We need a lid over the electronics deck of a spraying drone. It keeps out rain, rinse water and pesticide, lives in full sun, and a satellite receiver must see the sky through it.

The datum is the centre of the deck's top face: x right, y forward, z up. M3 threads lie under holes in the deck at (±115, ±62) and (±46, ±140). A side shell surrounds the deck with its rim at z = 0. The shell's outer face runs 2.5 mm inside a polygon with corners (±117, 0), (±130, ±81), (±81, ±130) and (±55, ±166), its corners are rounded to 8 mm, and its wall is 2 mm. A foam ring 3 mm thick lies on rim and deck, from 2.6 to 9.5 mm inside that polygon, and is cut out 9.4 mm wide round the holes at (±115, ±62). The receiver, 58 mm across and 14 mm high, stands at (0, 96). Modules up to 14 mm high stand at x = ±74. The lid comes off for service. 400 a year.

The lid has to seal, stand the sun and let radio signals through. That rules out metal and carbon and points to ASA, which weathers well. A thermoformed lid would need a cheaper tool, but it could not have the sealing edges and screw wells on its inside, so I injection mould it with a 2 mm wall.

Eight wells reach down to the deck and stop hard on it. The screws therefore cannot crush the foam, which always ends at 1.9 mm. A ledge presses the foam onto the shell's rim, and a 1.2 mm rib further in presses it onto the deck, so water has two lines to pass. The wells are 6 mm wide for M3 cap heads and have 1° of draft. They are open to the rain and the foam does not guard their screw holes, so the lid needs sealing cap screws, with a rubber ring under the head. The sides lean in 9°, which releases them from the mould.

The skirt ends 1.5 mm below the deck's top and dips to 21 mm below it at nose and tail. The roof rises about 40 mm at its highest and still clears the receiver further forward.

CAD program (CadQuery, mm):

```python
"""Canopy. The centre of the deck's top face lies at (0, 0, 516)."""

import math
import cadquery as cq

ARM_Z = 490
M3_CLEAR = 3.4
BODY_QUARTER = [(117, 0), (130, 81), (81, 130), (55, 166)]  # the canopy's rim
BODY_CORNER = 8
CLAMP_H = 46
LOWER_T, UPPER_T = 3, 3
FLOOR_Z, DECK_Z = ARM_Z - CLAMP_H / 2, ARM_Z + CLAMP_H / 2
BELLY_Z, ROOF_Z = FLOOR_Z - LOWER_T, DECK_Z + UPPER_T
SIDE_BRACKET, END_BRACKET = (115, 62), (46, 140)
SHELL_WALL = 2
SHELL_Z = BELLY_Z - SHELL_WALL
GASKET_GAP = 1.9
GASKET_LEDGE = 4
GASKET_RIB = (6.6, 7.8)
CANOPY_WALL, CANOPY_LEAN, CANOPY_EDGE = 2, 9, 3.5
RIM_Z, RIM_DIP_Z, RIM_KNEE_Y, RIM_DIP_Y = 514.5, 495, 126, 164
CANOPY_ROWS = [
    (-180, 529, 528, (106, 526), (122, 520), 515),
    (-105, 544, 543, (98, 540), (114, 533), 525),
    (-10, 554, 550, (86, 551), (101, 534), 529),
    (60, 558, 552, (74, 557), (93, 534), 527),
    (108, 547, 541, (65, 546), (88, 529), 523),
    (180, 517, 515, (52, 517), (80, 511), 508),
]
WELL_D, WELL_WALL, WELL_DRAFT = 6, 1.4, 1
CANOPY_FILLET = CANOPY_WALL / 2  # where the gasket's rib and the wells meet the roof


def tan(degrees):
    return math.tan(math.radians(degrees))


def four(x, y):
    return [(x, y), (-x, y), (-x, -y), (x, -y)]


def both_sides(half):
    return [*half, *[(-x, y) for x, y in reversed(half) if x]]


def body_corners(inset):
    """The body's plan, so far inside the canopy's rim."""
    ring = [cq.Vector(*p) for p in both_sides([(x, -y) for x, y in BODY_QUARTER[:0:-1]] + BODY_QUARTER)]
    corners = []
    for before, here, after in zip(ring[-1:] + ring[:-1], ring, ring[1:] + ring[:1]):
        a, b = (cq.Vector(0, 0, 1).cross(side).normalized() for side in (here - before, after - here))
        corners.append((here + (a + b) * (inset / (1 + a.dot(b)))).toTuple()[:2])
    return corners


def body_plan(inset, z):
    wire = cq.Wire.makePolygon([cq.Vector(x, y, z) for x, y in body_corners(inset)], close=True)
    face = cq.Face.makeFromWires(wire)
    return face.fillet2D(BODY_CORNER, face.Vertices()).outerWire()


BRACKETS = four(*SIDE_BRACKET) + four(*END_BRACKET)
WELLS = [cq.Location(cq.Vector(x, y, 0), cq.Vector(0, 0, 1), 0 if x > 0 else 180) for x, y in BRACKETS]


def knot_points(poles):
    """The points at the knots of the clamped, uniform cubic B-spline with these poles."""
    last = len(poles) - 3
    points = [poles[0]]
    for k in range(1, last):
        low, high = max(k - 2, 0), min(k + 2, last)
        a = poles[k] + (poles[k + 1] - poles[k]) * ((k - low) / (k + 1 - low))
        b = poles[k + 1] + (poles[k + 2] - poles[k + 1]) * (1 / (high - k + 1))
        points.append((a + b) * 0.5)
    return points + [poles[-1]]


def canopy_section(row, wall):
    y, crown, hollow, ridge, foot, edge = row
    hollow = cq.Vector(0.55 * ridge[0], hollow)
    edge = cq.Vector(145, edge)
    foot = cq.Vector(foot[0] - wall / 3, foot[1])
    ridge = cq.Vector(ridge[0] - wall / 3, ridge[1])
    half = [
        edge,
        foot + (edge - foot) * 0.15,
        foot,
        foot + (ridge - foot) * 0.25,
        ridge + (foot - ridge) * 0.2,
        ridge,
        ridge + (hollow - ridge) * 0.15,
        hollow,
        cq.Vector(0, crown),
    ]
    poles = [cq.Vector(*p) for p in both_sides([(p.x, p.y - wall) for p in half])]
    points = knot_points(poles)
    return (
        cq.Workplane("XZ", origin=(0, y, 0))
        .spline(
            points,
            tangents=[(poles[1] - poles[0]) * 3, (poles[-1] - poles[-2]) * 3],
            parameters=[float(k) for k in range(len(points))],
            scale=False,
        )
        .lineTo(-edge.x, SHELL_Z)
        .lineTo(edge.x, SHELL_Z)
        .close()
        .val()
    )


def under_roof(wall):
    """All that lies under the canopy's roof, or under its inner face."""
    return cq.Workplane(obj=cq.Solid.makeLoft([canopy_section(row, wall) for row in CANOPY_ROWS]))


def canopy_form(wall):
    """The canopy as a solid that runs on below its rim; with a wall, the room inside it."""
    low, high = RIM_DIP_Z - 10 - wall, 570
    plans = [body_plan(wall + (z - RIM_Z) * tan(CANOPY_LEAN), z) for z in (low, high)]
    form = cq.Workplane(obj=cq.Solid.makeLoft(plans, True)).intersect(under_roof(wall))
    faces = form.faces().vals()
    skirt = [e for f in faces if 0 < f.normalAt().z < 0.3 for e in f.Edges()]
    roof = [e for f in faces if f.normalAt().z >= 0.3 for e in f.Edges()]
    edges = [e for e in skirt if any(e.isSame(other) for other in roof)]
    return form.newObject(edges).fillet(CANOPY_EDGE - wall)


def below_rim():
    """All that lies under the canopy's rim, which dips at nose and tail."""
    half = [(220, SHELL_Z), (220, RIM_DIP_Z), (RIM_DIP_Y, RIM_DIP_Z), (RIM_KNEE_Y, RIM_Z)]
    return cq.Workplane("YZ", origin=(-180, 0, 0)).polyline(both_sides(half)).close().extrude(360)


def well(grow, z):
    """A screw well's drafted cone, from z upward."""
    profile = [(0, z), (WELL_D / 2 + grow, z), (WELL_D / 2 + grow + 40 * tan(WELL_DRAFT), z + 40), (0, z + 40)]
    return cq.Workplane("XZ").polyline(profile).close().revolve(360, (0, 0, 0), (0, 1, 0))


def wells(grow, z, places):
    cone = well(grow, z).solids().val()
    return cq.Workplane(obj=cq.Compound.makeCompound([cone.moved(place) for place in places]))


def over_gasket(inset, lean):
    """The body's plan from the gasket upward, drafted inward (1) or outward (-1)."""
    plans = [body_plan(inset + lean * rise * tan(WELL_DRAFT), ROOF_Z + GASKET_GAP + rise) for rise in (0, 40)]
    return cq.Workplane(obj=cq.Solid.makeLoft(plans, True))


# presses the gasket onto the shell's rim, and a rib inside it onto the upper plate
ledge = (
    cq.Workplane(obj=cq.Solid.extrudeLinear(body_plan(-CANOPY_WALL, ROOF_Z + GASKET_GAP), [], cq.Vector(0, 0, 40)))
    .cut(over_gasket(GASKET_LEDGE, 1))
    .union(over_gasket(GASKET_RIB[0], -1))
)

# the room inside the rib
vault = (
    over_gasket(GASKET_RIB[1], 1)
    .intersect(under_roof(CANOPY_WALL))
    .cut(wells(WELL_WALL, ROOF_Z, WELLS))
    .faces(">Z")
    .edges()
    .fillet(CANOPY_FILLET)
)

canopy_room = canopy_form(CANOPY_WALL).cut(wells(WELL_WALL, ROOF_Z, WELLS))

screw_holes = (
    cq.Workplane("XY", origin=(0, 0, ROOF_Z - 2 * CANOPY_WALL))
    .pushPoints(BRACKETS)
    .circle(M3_CLEAR / 2)
    .extrude(4 * CANOPY_WALL)
)

canopy = (
    canopy_form(0)
    .cut(vault)
    .cut(canopy_room.cut(ledge))
    .cut(below_rim())
    .cut(wells(0, ROOF_Z + CANOPY_WALL, [cq.Location(cq.Vector(x, y, 0)) for x, y in BRACKETS]))
    .cut(screw_holes)
)

result = canopy
```
